The last motor of a robot wrist gets its current through a 5.2 mm braided lead, coiled round the tilting joint like a torsion spring. Please design what it coils round.

Your part turns with the wrist's hub: 56 mm outside, 50 mm bore, with a keyway 3 mm wide and 5 mm deep in its end face. Take that face as datum. A fixed cover lies 27 mm beyond it, and a fixed shell surrounds the coil at 36 mm radius, with two screw bosses that reach in to about 34.6 mm. With the tool hanging, the coil has 900° of wrap at 24.5 mm radius. From there the joint winds it 30° tighter or lets it out by 210°.

Seen from the cover, the lead runs inward anticlockwise. Its inner end must be held 18 mm from the hub's face, a quarter turn before the keyway, then pass into the hollow hub without a sharp edge. The hub gets warm from the motor. No screws can be reached there. 3,000 a year.

First the coil: wound tight it shrinks to 24.5 × 900 / 930 = 23.7 mm, and let out it grows to 24.5 × 900 / 690 = 32 mm. A 40 mm drum puts the lead's centre at about 22.8 mm when it touches, so the coil never grips it. Let out, its outside reaches 32 + 2.6 = 34.6 mm: inside the shell, but with nothing to spare at the two screw bosses. Lay it at 24 mm radius instead: it then reaches only 33.9 mm, and wound tight it is at 23.2 mm, still off the drum.

The drum is 25 mm long with walls of 1.6 to 2 mm, moulded in acetal because the braid rubs on it. A skirt, 0.25 mm oversize, presses into the hub's bore. Warm acetal relaxes and would then slip, so a moulded key, 2.8 mm wide, fills the keyway and turns the reel. If the press fit goes altogether, the cover is only 2 mm away and the 4.8 mm key stays engaged.

Two slots through the drum's wall, above and below the 18 mm line, take a cable tie round the lead; a slide in the mould forms them. A wide gap in the free end, down to 12 mm, lets the lead turn inward to the hub. Cut square, the gap would bend the braid over sharp edges, which the brief forbids, so they are rounded by 0.7 mm, inside and outside the wall. Against a single core the mould's steel would run out to a knife edge at the inner round. The drum's inside is therefore drafted from both ends, and two cores meet 2 mm below the gap. A flange covers the hub's end face.

The part in CadQuery (millimetres):

```python
"""Cable reel. Pressed and keyed into the wrist's hub, and shut in by the cover.
The lead of the wrist's last motor is coiled round it like a torsion spring, is tied along its round wall, and goes in by the gate"""

import math
import cadquery as cq

LONG_DRAFT = math.tan(math.radians(1.1))


def polar(r, angle):
    return r * math.cos(math.radians(angle)), r * math.sin(math.radians(angle))


def corners(w, h, x=0, y=0):
    return [(x + i * w / 2, y + j * h / 2) for i, j in ((1, -1), (1, 1), (-1, 1), (-1, -1))]


HUB_D = 56
HUB_BORE = 50
REEL_D, REEL_LENGTH, REEL_WALL, REEL_SKIRT, REEL_PRESS = 40, 25, 1.6, 6, 0.25  # the reel of the tilting joint's coil
REEL_TIE, REEL_TIE_SLOT, REEL_GATE, REEL_GATE_FLOOR = 18, (4, 1.6), (20, 76, 132), 12
REEL_GATE_ROUND = 0.7  # on the edges over which the braid bends
REEL_KEY_WIDTH = 3
REEL_KEY_DEPTH = 5
REEL_KEY_PLAY = 0.2
LEAD_6 = 5.2


def taper(points, radius, start, end, edge, draft):
    """A polygon widened by a radius, that narrows by the draft from start down to end; edge rounds its lower end."""
    def outline(z, r):
        return cq.Workplane("XY", origin=(0, 0, z)).polyline(points).close().offset2D(r).val()

    body = cq.Solid.makeLoft([outline(start, radius), outline(end, radius - abs(end - start) * draft)], True)
    return cq.Workplane(obj=body).faces("<Z").edges().fillet(edge)


def turned(points):
    """A profile (radius, height) revolved about the Z axis; a third number rounds that corner."""
    profile = cq.Sketch().polygon([p[:2] for p in points + points[:1]])
    for p in points:
        if len(p) > 2:
            profile = profile.reset().vertices(cq.selectors.NearestToPointSelector((p[0], p[1], 0))).fillet(p[2])
    return cq.Workplane("XZ").placeSketch(profile.reset()).revolve(360, (0, 0, 0), (0, 1, 0))


def reel_room():
    r, mouth = REEL_D / 2 - REEL_WALL, HUB_BORE / 2 - REEL_WALL
    parting = (r - 0.3, REEL_GATE_FLOOR - 2)  # the mould's two cores meet here, below the gate's inner round
    return turned([(0, -REEL_SKIRT), (mouth + 0.1, -REEL_SKIRT), (mouth, 0), (r + 0.2, 0, 1.5), parting, (r - 0.1, REEL_LENGTH), (0, REEL_LENGTH)])


def reel_slots():
    return (
        cq.Workplane("YZ", origin=(REEL_D / 4, 0, REEL_TIE))
        .rarray(1, LEAD_6 + REEL_TIE_SLOT[1], 1, 2)
        .rect(*REEL_TIE_SLOT)
        .extrude(HUB_D / 2 - REEL_D / 4)
    )


def reel_gate():
    points = [polar(5.5, REEL_GATE[1]), *[polar(REEL_D, angle) for angle in REEL_GATE]]
    return taper(points, 5, REEL_LENGTH + 1, REEL_GATE_FLOOR, edge=3, draft=0.08)


def is_gate_edge(e):
    """Where the gate breaks through the drum's wall, inside and outside; the short edges across the wall and the seams at y = 0 are left out."""
    middle = e.positionAt(0.5)
    return REEL_GATE_FLOOR - 0.1 < middle.z < REEL_LENGTH - 0.1 and middle.y > 1 and e.Length() > 2 * REEL_WALL


def reel_key():
    inner, outer = (HUB_BORE - REEL_WALL) / 2, HUB_D / 2 - 1
    radius = 0.5
    points = corners(REEL_KEY_WIDTH - REEL_KEY_PLAY - 2 * radius, outer - inner - 2 * radius, 0, (inner + outer) / 2)
    return taper(points, radius, 0, RECESS_PLAY - REEL_KEY_DEPTH, edge=0.3, draft=LONG_DRAFT)


RECESS_PLAY = 0.2

r, skirt = REEL_D / 2, (HUB_BORE + REEL_PRESS) / 2
reel = turned([(0, -REEL_SKIRT), (skirt - 0.4, -REEL_SKIRT), (skirt - 0.05, 1 - REEL_SKIRT), (skirt, 0), (HUB_D / 2 - 0.2, 0), (HUB_D / 2 - 0.25, REEL_WALL, 0.6),
               (r + 0.2, REEL_WALL, 4), (r - 0.1, REEL_LENGTH), (0, REEL_LENGTH)])
reel = reel.union(reel_key()).cut(reel_room()).cut(reel_gate())
reel = reel.edges().filter(is_gate_edge).fillet(REEL_GATE_ROUND)
reel = reel.cut(turned([(r - 1.1, REEL_LENGTH + 0.5), (r + 0.4, REEL_LENGTH - 1), (r + 0.4, REEL_LENGTH + 0.5)]))  # breaks the rim, after the gate's rounds have run out at its flat end
reel = reel.cut(reel_slots())

result = reel
```
